Design the hollow body of a suction bar that lifts cartons 870 mm long by their tops. Measure heights from its underside and widths from its centre line.

- **Below:** a bonded foam pad with 66 cells of Ø20, in three rows 34 mm apart at 40 mm pitch. A cell that leaks must not drain the rest.
- **Ends:** caps with four M5 screws each, at ±53, heights 10 and 44. A Ø36 ejector reaches in from one cap at height 27.
- **Above:** two 40 mm rails cross the bar, 132 mm either side of its middle. Brackets hold them with M8 slot nuts at ±40. Two M10 vacuum gauges also screw in here.
- **Inside:** a plastic filler, to cut the volume.

Vacuum is 0.4 bar, carton weight 15 kg. Bars get knocked against pallets. 200 a year.

A constant section with slots, a long cavity and screw posts is what an extrusion gives in one step. The bar is 6063-T6, 120 × 60 mm, sawn to 900 mm, so that the end cells at ±420 mm lie well inside it.

Two 8 mm T-slots in the top, at ±40, take the slot nuts anywhere along the bar. The cavity between them rises to 52 mm, which clears the ejector and leaves 8 mm of roof for the gauge threads. The cavity is 112 mm wide at mid-height and steps in to 94 mm above and below. That leaves solid corners for the M5 threads, 13 mm deep.

The floor is 4 mm thick. Over 94 mm, 0.04 MPa bends it to about 17 MPa at most. Each cell has its own Ø1.5 hole through the floor, which throttles a leaking cell.

Restrictors, gauge ports and end threads are drilled in a jig.

The part in CadQuery (millimetres):

```python
"""Gripper housing."""

import cadquery as cq

PITCH = 0.8  # M5

BAR_L = 900
BAR_W = 120
BAR_H = 60
BAR_SLOT = 40
BAR_PORTS = [(53, 44), (-53, 44), (-53, 10), (53, 10)]
SUCTION = [(x, 40 * k - 420) for x in (-34, 0, 34) for k in range(22)]
GAUGES = [(-16, -432), (16, 432)]

T_SLOT = [(4.1, 1), (-4.1, 1), (-4.1, -4), (-9, -4), (-9, -7), (-4.5, -12.5), (4.5, -12.5), (9, -7), (9, -4), (4.1, -4)]  # slot 8, open to +z
BAR_ROOM = [(47, 4), (47, 16), (56, 16), (56, 38), (47, 38), (47, 43.5), (27, 43.5), (27, 52)]
BAR_ROOM += [(-x, z) for x, z in BAR_ROOM[::-1]]

half = BAR_L / 2

room = cq.Workplane("XZ").polyline(BAR_ROOM).close().extrude(half, both=True).edges("|Y").fillet(1)
slot = cq.Workplane("XZ", origin=(0, 0, BAR_H)).polyline(T_SLOT).close().extrude(half, both=True)

# Blind threads, with the core hole drilled three pitches further.
end = cq.Workplane("XZ", origin=(0, -half, 0)).pushPoints(BAR_PORTS)
ports = end.circle(5 / 2).extrude(-13, combine=False).union(
    end.circle((5 - PITCH) / 2).extrude(-(13 + 3 * PITCH), combine=False)
)

restrictors = cq.Workplane("XY").pushPoints(SUCTION).circle(1.5 / 2).extrude(4)
gauges = cq.Workplane("XY", origin=(0, 0, BAR_H)).pushPoints(GAUGES).circle(10 / 2).extrude(-8)

result = (
    cq.Workplane("XY")
    .box(BAR_W, BAR_L, BAR_H, centered=(True, True, False))
    .edges("|Y")
    .fillet(3)
    .cut(room)
    .cut(slot.translate((-BAR_SLOT, 0, 0)))
    .cut(slot.translate((BAR_SLOT, 0, 0)))
    .cut(ports)
    .cut(ports.mirror("XZ"))
    .cut(restrictors)
    .cut(gauges)
)
```
